A small drone's frame needs cross members under its battery floor, three per craft and 600 a year. Each fits between two side plates 85 mm apart, whose screw holes lie 3 and 11 mm below the floor. At 28 mm either side of the middle, M3 screws come down through the floor and on into posts that hang an equipment tray; the posts' tops are 10 mm below the floor. Cables run under the member's middle, within 19 mm of the centre and from 7 mm below the floor downward. In a hard landing each of the two legs pushes up with 200 N, 65 mm outside the member's end, and two members share that.

The landing sets the section: 200 N x 65 mm / 2 = 6.5 N m in each rib. I cut it from 6 mm 6061-T6 plate by laser, which gives the stepped outline at no extra cost; the holes in its edges are drilled and tapped in a jig.

The middle is 7 mm deep, as much as the cables allow: 49 mm³ and about 133 MPa. Over the posts it deepens to 10 mm, because the 3.2 mm screw hole leaves only 2.8 mm of width there: 47 mm³ and about 140 MPa, half of what the alloy yields at. The last 10 mm at each end go down to 14 mm, so that both side screws find metal. Their M3 threads are 7 mm deep.

CAD program (FreeCAD, mm):

```python
"""Rib. Cross member under the deck, which carries the legs' moment and is deepest where it is drilled; x across the craft, y up, with the underside of the deck (the battery floor) at y = 198"""

import math
import FreeCAD as App
import Part
from FreeCAD import Vector

M3_CLOSE = 3.2
FLANK = 44
SIDE_T = 1.5
INSIDE = FLANK - SIDE_T
FRAME_BOTTOM = 184
DECK_Z = 198
RIB_T = 6
RIB_END = 10
RIB_SCREW_Z = (187, 195)
RIB_WAIST, RIB_SEAT = (19, 7), (23, 10)  # x and depth, in the middle and over the posts
SPACER_X = 28
RIB_THREAD = 7
SIDES = (-1, 1)


def outline(corners):
    """A face through corners (x, y) or (x, y, radius)."""
    points, edges, ends = [Vector(c[0], c[1], 0) for c in corners], [], []
    for k, corner in enumerate(corners):
        p, radius = points[k], corner[2] if len(corner) > 2 else 0
        a, b = (points[k - 1] - p).normalize(), (points[(k + 1) % len(points)] - p).normalize()
        half = a.getAngle(b) / 2
        middle = p + (a + b).normalize() * (radius / math.sin(half) - radius)
        ends.append((p + a * (radius / math.tan(half)), middle, p + b * (radius / math.tan(half))))
    for k, (start, middle, end) in enumerate(ends):
        edges.append(Part.LineSegment(ends[k - 1][2], start).toShape())
        if len(corners[k]) > 2:
            edges.append(Part.Arc(start, middle, end).toShape())
    return Part.Face(Part.Wire(edges))


def both_sides(half):
    """The corners on the +x side, then their mirror images."""
    return [*half, *[(-c[0], *c[1:]) for c in reversed(half)]]


def bore(point, direction, d, depth, tip=False):
    """The tools for a hole that goes from a point along a direction; tip leaves the drill's point."""
    tools = [Part.makeCylinder(d / 2, depth, point, direction)]
    if tip:
        tools.append(Part.makeCone(d / 2, 0, 0.3 * d, point + direction * depth, direction))
    return tools


def tapped(point, direction, d, depth):
    """The tools for a blind thread, with the tap drill's hole three pitches deeper."""
    pitch = PITCH[d]
    return bore(point, direction, d, depth) + bore(point, direction, d - pitch, depth + 3 * pitch, tip=True)


PITCH = {2: 0.4, 2.5: 0.45, 3: 0.5, 5: 0.8, 6: 1}
RIB_OUTLINE = both_sides([*[(x, DECK_Z - depth, 3) for x, depth in (RIB_WAIST, RIB_SEAT)], (INSIDE - RIB_END, DECK_Z - RIB_SEAT[1], 1), (INSIDE - RIB_END, FRAME_BOTTOM, 1),
                          (INSIDE, FRAME_BOTTOM), (INSIDE, DECK_Z)])

part = outline(RIB_OUTLINE).translated(Vector(0, 0, -RIB_T / 2)).extrude(Vector(0, 0, RIB_T))
holes = []
for side in SIDES:
    for z in RIB_SCREW_Z:
        holes += tapped(Vector(side * INSIDE, z, 0), Vector(-side, 0, 0), 3, RIB_THREAD)
    holes += bore(Vector(side * SPACER_X, DECK_Z, 0), Vector(0, -1, 0), M3_CLOSE, RIB_SEAT[1])

result = part.cut(holes).removeSplitter()
Part.show(result)
```
